- Keeps solder joints and thin wires under a servo's circuit board from touching the metal cover beneath; supply up to 8.4 V.
- Lies on the cover's flat floor. Datum: middle of the cover, x toward the lead.
- Floor: 16.9 mm wide, ending at x 18.55, its two corners at that end cut off at 45° along x + |y| = 22.1.
- The motor's edge is at x 0.5, 0.2 mm above the floor. A rubber keeper stands on the floor from x 16.95.
- Must stay put under vibration and warmth from the motor.
- 1,500 a year.

Only a thin, tough film is needed, and 0.2 mm PET insulates far beyond 8.4 V while taking almost none of the height that the wires use. Self-adhesive film stays in place without fasteners, and a steel-rule die cuts the outline in one stroke.

The sheet is 15 × 16 mm, centred at x 9.2. It therefore runs from x 1.7 to 16.7, clear of the motor, under which it would have no air left, and 0.25 mm short of the keeper. At the sides it leaves 0.45 mm, enough to place it by hand without its edge riding up the wall. Two 3.2 mm corner cuts follow the floor's cut corners, and 1 mm radii keep the points from lifting.

The model, in CadQuery:

```python
"""Insulating sheet."""

import cadquery as cq

SHEET, SHEET_X, SHEET_CUT, SHEET_R, SHEET_T = (15, 16), 9.2, 3.2, 1, 0.2


sheet = (
    cq.Workplane("XY")
    .center(SHEET_X, 0)
    .rect(*SHEET)
    .extrude(SHEET_T)
    .edges("|Z")
    .edges(">X")
    .chamfer(SHEET_CUT)
    .edges("|Z")
    .fillet(SHEET_R)
)

result = sheet
```
